Patients connect the glove's air hose to its pump with this push-in plug. The hose is 6 mm outside with a 4 mm bore. From its front face, the socket has an 8.4 mm bore 9.5 mm deep, narrowed to 8.1 mm by a bead that ends 4 mm in; a greased 5 x 2 mm O-ring on the plug must seal in the bore and click in behind the bead. Pressure reaches 65 kPa and vacuum 30 kPa. Weak or clumsy fingers plug it in daily, and 20,000 are made each year.

The O-ring decides the nose. A groove 5 mm across leaves 1.7 mm of height in the 8.4 mm bore, so the 2 mm cord is squeezed by 15%. Under the bead the squeeze rises to 22%, and that is the click. I centre the groove 5.5 mm behind the socket's face, where the ring lies from 4.5 to 6.5 mm and so clears the bead. At 65 kPa the air pushes the plug out with only 55 mm² × 0.065 = 3.6 N.

The nose is 7.8 mm across and 9 mm long, and stops short of the socket's floor. Behind it a 12 mm grip with four ribs gives poor fingers a hold, and a 4.9 mm barb takes the hose.

Acetal slides well and keeps its size. The mould parts along the axis, and two pins meet in the bore. The seam crosses the ring's groove, so it must be kept flush there.

CAD program (FreeCAD, mm):

```python
"""Hose plug."""

import math
import FreeCAD as App
import Part
from FreeCAD import Vector

BARB_L, BARB_SHANK, BARB_D, BARB_NOSE, BARB_BORE = 6.5, 4.5, 4.9, 4, 2.1
PIN_DRAFT = 0.7
SEAL_D = 5
SEAL_AT = 5.5
PLUG_D, PLUG_L, PLUG_GROOVE_W = 7.8, 9, 2.7
GRIP_D, GRIP_CORE, GRIP_RIBS, GRIP_RIB_W, GRIP_PITCH = 12, 8, 4, 2, 3.6
GRIP_L = (GRIP_RIBS - 1) * GRIP_PITCH + GRIP_RIB_W


def turned(profile):
    """A solid of revolution from corners (radius, height), about Y."""
    points = [Vector(r, y, 0) for r, y in profile]
    face = Part.Face(Part.makePolygon(points + points[:1]))
    return face.revolve(Vector(0, 0, 0), Vector(0, 1, 0), 360)


def barb_line(root):
    """Hose barb for a 6 x 4 tube, as corners (radius, height)."""
    return [(BARB_SHANK / 2 + 0.06, root), (BARB_SHANK / 2, root + BARB_L - 3.5), (BARB_D / 2, root + BARB_L - 3), (BARB_NOSE / 2, root + BARB_L)]


def cored(d, length, y, way):
    """A moulded hole from y along +y or -y that widens with its pin's draft."""
    return Part.makeCone(d / 2, d / 2 + length * math.tan(math.radians(PIN_DRAFT)), length, Vector(0, y, 0), Vector(0, way, 0))


rib_line = ((GRIP_CORE / 2, -0.1), (GRIP_D / 2, 0.1), (GRIP_D / 2, GRIP_RIB_W - 0.1), (GRIP_CORE / 2, GRIP_RIB_W + 0.1))
ribs = [(r, y + k * GRIP_PITCH - GRIP_L) for k in range(GRIP_RIBS) for r, y in rib_line]
near, far = SEAL_AT - PLUG_GROOVE_W / 2, SEAL_AT + PLUG_GROOVE_W / 2
barb = [(r, -y) for r, y in reversed(barb_line(GRIP_L))]

plug = turned([(0, -GRIP_L - BARB_L), *barb, (GRIP_CORE / 2, -GRIP_L), *ribs[1:-1], (PLUG_D / 2, 0), (PLUG_D / 2, near), (SEAL_D / 2, near), (SEAL_D / 2, far), (PLUG_D / 2, far),
               (PLUG_D / 2, PLUG_L - 1), (PLUG_D / 2 - 0.5, PLUG_L), (0, PLUG_L)])
for way in (1, -1):
    plug = plug.cut(cored(BARB_BORE, GRIP_L + PLUG_L, -GRIP_L / 2, way))

result = plug
Part.show(result)
```
